Needed: a removable lid for the back of a robot's elbow housing, behind which motor leads are plugged together. Measure from the elbow axis: x backward, y along the axis, z across both.

- The housing ends in a flat face at x = 70, about 87 wide in y and reaching from z = -25 to 83.
- It has M3 threads, 7 deep, at y = ±30, z = -10 and 69.
- Leads bulge up to 12 beyond that face.
- The elbow swings inside the upper arm's fork. The fork's floor comes no nearer than 130 to the axis, and its cheeks stand 104 apart.
- Foam 1.5 thick seals the joint and must end up 1 thick.
- Carbon dust and spray, IP54.
- 50 a year, without a moulding tool.

The lid has to hold the leads and still pass the fork's floor, so it is a rounded hood and not a box. It is 28 mm deep at the back and draws in toward the top and bottom. Its farthest point is about 116 mm from the elbow axis, which leaves at least 14 mm to the floor. A square box of the same depth would put its upper corner at 128 mm and nearly touch.

Printing in PA12 makes this shape without a tool. The back is 3 mm thick and the sides at least 2 mm. The hollow reaches 25 mm behind the housing, twice what the leads need.

Four M3 screws go down 7.5 mm recesses in bosses. Under each one a 1 mm stop bears on the casting, so tightening can't crush the foam below 1 mm.

CAD program (CadQuery, mm):

```python
"""Elbow cover. The origin lies on the elbow axis, but X points forward here: the housing's face, x = 70 in the brief, is at X = -70."""

import math
import cadquery as cq

DRAFT = 1.5
ELBOW_ROWS = ((-98, 22, 52, 14, 0.7), (-94, 4, 68, 30, 0.8), (-74, -22, 82, 43, 0.92), (-40, -48, 89, 47, 1), (0, -62, 90, 48, 1), (60, -44, 89, 48, 0.9), (130, -19, 86, 49, 0.65), (210, -15, 85, 50, 0.55))
COVER_WALL = 3
COVER_SEAT = 4
GASKET_GAP = 1
COVER_STOP = 5.8
COVER_BOSS = 10
COVER_RECESS = 7.5
ELBOW_BACK = -70
ELBOW_COVER_SCREWS = ((-30, -10), (30, -10), (-30, 69), (30, 69))
CLEAR = {3: 3.4, 4: 4.5, 5: 5.5, 6: 6.6, 8: 9, 10: 11, 12: 13.5}


def disc(d, x0, x1, spots):
    """Round posts along X, from x0 to x1."""
    return cq.Workplane("YZ", origin=(x0, 0, 0)).pushPoints(spots).circle(d / 2).extrude(x1 - x0)


def even(rows, count=24):
    """Rows at even steps, on curves that never overshoot the given ones."""
    steps = [math.hypot(b[0] - a[0], max(abs(v - u) for u, v in zip(a[1:4], b[1:4]))) for a, b in zip(rows, rows[1:])]
    rates = [[(v - u) / h for u, v in zip(a, b)] for a, b, h in zip(rows, rows[1:], steps)]
    slopes = [rates[0], *([2 * p * q / (p + q) if p * q > 0 else 0 for p, q in zip(a, b)] for a, b in zip(rates, rates[1:])), rates[-1]]
    out = []
    for i in range(count):
        s, k = i * sum(steps) / (count - 1), 0
        while k < len(steps) - 1 and s > steps[k]:
            s, k = s - steps[k], k + 1
        t, h = min(s / steps[k], 1), steps[k]
        out.append(tuple((1 + 2 * t) * (1 - t) ** 2 * a + t * (1 - t) ** 2 * h * p + t * t * (3 - 2 * t) * b + t * t * (t - 1) * h * q
                         for a, b, p, q in zip(rows[k], rows[k + 1], slopes[k], slopes[k + 1])))
    return out


def quarters(row):
    """The four curves of a row's section; they lean in from the parting, y = 0, by the draft."""
    x, low, high, wide, full = row
    mid, half, lean = (low + high) / 2, (high - low) / 2, math.tan(math.radians(DRAFT)) * full * wide
    curve = [(0, half), (full * wide, half - lean), (wide, full * (half - lean)), (wide, 0)]
    return [cq.Edge.makeBezier([cq.Vector(x, sy * y, mid + sz * z) for y, z in curve[::sy * sz]]) for sy, sz in ((1, 1), (1, -1), (-1, -1), (-1, 1))]


def skin(rows):
    """A smooth solid along X through the rows."""
    sections = [cq.Wire.assembleEdges(quarters(row)) for row in even(rows)]
    return cq.Workplane(obj=cq.Solid.makeLoft(sections))


def inset(rows, wall):
    return tuple((x, low + wall, high - wall, wide - wall, full) for x, low, high, wide, full in rows)


def make_elbow_cover():
    rim = ELBOW_BACK - GASKET_GAP
    hollow = (
        skin(inset(ELBOW_ROWS, COVER_WALL - 1))
        .translate((COVER_WALL, 0, 0))
        .cut(disc(COVER_BOSS + 1, -120, 0, ELBOW_COVER_SCREWS))
    )
    return (
        skin(ELBOW_ROWS)
        .intersect(cq.Workplane("YZ", origin=(-120, 0, 0)).rect(200, 200).extrude(rim + 120))
        .cut(hollow)
        .union(disc(COVER_STOP, rim, ELBOW_BACK, ELBOW_COVER_SCREWS))
        .cut(disc(CLEAR[3], -120, 0, ELBOW_COVER_SCREWS))
        .cut(disc(COVER_RECESS, -120, ELBOW_BACK - COVER_SEAT, ELBOW_COVER_SCREWS))
    )


result = make_elbow_cover()
```
